Under the hips of a service robot, the lower edge of the front cover must yield when it is pushed down, and spring back. This part carries that edge.

Datum: the pivot axis, which runs across the robot.
- Pivots: two 8 mm journals, from 35.5 to 38.5 mm each side of the middle. The bracket that holds them is 71 mm wide outside.
- Cover: bears on an upright face 30 mm ahead, at least 60 mm wide and 20 mm high.
- Springs: one each side, 37 mm from the middle, hooked 13 mm ahead and 12 mm above. Each pulls up with about 12 N.
- Stops: a flat ring 16 mm below, reaching from 15 mm behind to 18 mm ahead. Rest at 0°, end at 20° down.
- A guard begins 28 mm above.
- 150 a year, indoors.

One U-shaped piece of 2 mm sheet gives the front face and both pivot ears, with two bends and no joints. 5052 aluminium takes the 2 mm inside radius, and laser cutting needs no tool.

The ears stand 72 mm apart inside, so they pass the bracket with 0.5 mm each side. Their 8.3 mm holes run on the 8 mm journals.

The ears' lower edges are the stops. A tail behind the pivot rests on the ring at 0°. A chin ahead of it stands 5 mm above the ring and lands after 20°, so no separate stops are needed.

The springs hook into 3 mm holes. Their pull holds the tail down, and the cover yields at 2 × 12 × 13 / 30 = 10 N.

The part in CadQuery (millimetres):

```python
"""Flap. Sprung carrier of the front cover's apron: its tail rests on the ring, and its chin meets the ring when it is pushed down.

Drawn in the robot's frame: x is forward, y to its left, z up, the origin on the floor under the wheel axle. The pivot axis lies at x = -20, z = 256."""

from math import atan2, cos, degrees, hypot, radians, sin
import cadquery as cq

THIN = 2
BEND_RADIUS = 2
HIP_FRONT = 12
RING_Z = 240
FLAP_PIVOT, FLAP_Y, FLAP_SWING = (-20, 256), 37, 20
SPRING_X = -7
SPRING_Z = (272, 392)


def polar(r, angle, centre=(0, 0)):
    return centre[0] + r * cos(radians(angle)), centre[1] + r * sin(radians(angle))


def block(x0, x1, width, r):
    """A block as high as the flap, with its two front uprights rounded."""
    return (
        cq.Workplane("XY", origin=(x0, 0, RING_Z))
        .box(x1 - x0, width, SPRING_Z[0] - RING_Z, centered=(False, True, False))
        .edges("|Z and >X")
        .fillet(r)
    )


x, z = FLAP_PIVOT
chin = polar(hypot(12, z - RING_Z), FLAP_SWING - degrees(atan2(z - RING_Z, 12)), FLAP_PIVOT)
ear = [
    (HIP_FRONT - 2, 250),
    (HIP_FRONT - 2, SPRING_Z[0]),
    (x - 4, SPRING_Z[0]),
    (x - 13, z + 4),
    (x - 13, RING_Z),
    (x - 7, RING_Z),
    (x, RING_Z + 4),
    chin,
    (chin[0] + 5, 250),
]
width = 2 * (FLAP_Y + 1)

# Side profile across the full width, with the pivot and spring holes
profile = (
    cq.Workplane("XZ", origin=(0, width / 2, 0))
    .polyline(ear)
    .close()
    .moveTo(*FLAP_PIVOT)
    .circle(8.3 / 2)
    .moveTo(SPRING_X, SPRING_Z[0] - 4)
    .circle(3 / 2)
    .extrude(width)
    .edges("|Y")
    .filter(lambda e: e.Center().x < x - 3 and e.Center().z > z)
    .fillet(6)
)

# Front wall and two ears, joined by bends
outside = block(x - 13, HIP_FRONT - 2, width, BEND_RADIUS + THIN)
inside = block(x - 14, HIP_FRONT - 2 - THIN, width - 2 * THIN, BEND_RADIUS)

result = profile.intersect(outside).cut(inside)
```
